- Carries the front wheels of a folding doll stroller and holds the front of its seat; 200,000 a year.
- Datum: the rivet that fixes its top in a bracket. Distances run down the leg, which slopes 42.5° to the floor.
- Bracket: a round socket of 11.3 mm, with its floor 28.5 mm above the datum.
- Seat tube: 4 mm rivet at 51 mm.
- Cross-tube lug: 4 mm rivet at 202 mm.
- Wheel axle: 5 mm, at 266 mm along and 25.9 mm below the leg's upper axis. The wheel hubs on either side stand 11.6 mm apart.
- Foot's open end: closed by a plastic plug, pressed 4 mm deep into a 9.8 mm bore.
- All four rivets run straight across the stroller.
- Loads: 33 N upward at the axle, 141 mm level distance from the seat rivet; 105 N inward at the seat rivet.
- Used indoors and on pavements. The cost must be low.

The socket and the hubs leave room for an 11 mm tube. I choose S355 steel with a 0.6 mm wall: it is cheap, and strong enough. At the seat hole the wheel load gives 33 × 141/46.8 = 99 MPa. The inward load bends the leg sideways between bracket and lug, by about 155 MPa at the hole's edge. Yield is 355 MPa.

The axle lies below the line of the upper leg, so the foot bends down by 35°. A radius of 45 mm is four times the diameter, which a draw bender forms without a flattened tube. The bend starts 10.7 mm beyond the edge of the lug's hole, so the lug lies on straight tube. The tube is drilled after bending, so that the axle lies true to the other holes, and then powder coated.

Rivet holes are 4.3 mm and the axle hole 5.3 mm, which leaves room for paint. The foot runs 8 mm past the axle, 1.5 hole diameters, and the plug ends over 1 mm short of the hole. The top stops 0.5 mm short of the socket's floor.

The model, in CadQuery:

```python
"""Front leg."""

from math import cos, radians, sin, tan
import cadquery as cq

TUBE, TUBE_WALL = 11, 0.6
TUBE_R = TUBE / 2
HOLE = 4.3
AXLE_HOLE = 5.3
AXLE_END = 8
WHEEL_R = 37.5
KNEE = cq.Vector(172, 248.5)  # the handle's pivot in the bracket: forward, and up from the floor
SLOPE = 42.5
OFFSET = 16.5  # of the leg's upper axis below that pivot, square to the slope
LEG_TOP, SEAT_AT, LUG_AT, FOOT_AT = 28, 51, 202, 229  # from the datum rivet: up to the leg's top, and down to the seat rivet, the lug's rivet and the bend's corner
FOOT_ANGLE, FOOT_R = 35, 45


def polar(length, angle):
    return cq.Vector(length * cos(radians(angle)), length * sin(radians(angle)))


def on_slope(along, above=0):
    return KNEE + polar(along, -SLOPE) + polar(above, 90 - SLOPE)


FOOT = (on_slope(FOOT_AT, -OFFSET).y - WHEEL_R) / sin(radians(SLOPE + FOOT_ANGLE))
BEND = FOOT_R * tan(radians(FOOT_ANGLE / 2))  # from the corner to each end of the bend
BEND_END, FOOT_HOLE, FOOT_END = (
    cq.Vector(FOOT_AT, 0) + polar(d, -FOOT_ANGLE) for d in (BEND, FOOT, FOOT + AXLE_END)
)

path = (
    cq.Workplane("XY")
    .moveTo(-LEG_TOP, 0)
    .lineTo(FOOT_AT - BEND, 0)
    .tangentArcPoint((BEND_END.x, BEND_END.y), relative=False)
    .lineTo(FOOT_END.x, FOOT_END.y)
)
leg = (
    cq.Workplane("YZ", origin=(-LEG_TOP, 0, 0))
    .circle(TUBE_R)
    .circle(TUBE_R - TUBE_WALL)
    .sweep(path)
)

holes = (
    cq.Workplane("XY")
    .pushPoints([(0, 0), (SEAT_AT, 0), (LUG_AT, 0)])
    .circle(HOLE / 2)
    .extrude(TUBE, both=True)
)
axle_hole = (
    cq.Workplane("XY")
    .center(FOOT_HOLE.x, FOOT_HOLE.y)
    .circle(AXLE_HOLE / 2)
    .extrude(TUBE, both=True)
)

result = leg.cut(holes).cut(axle_hole)
```
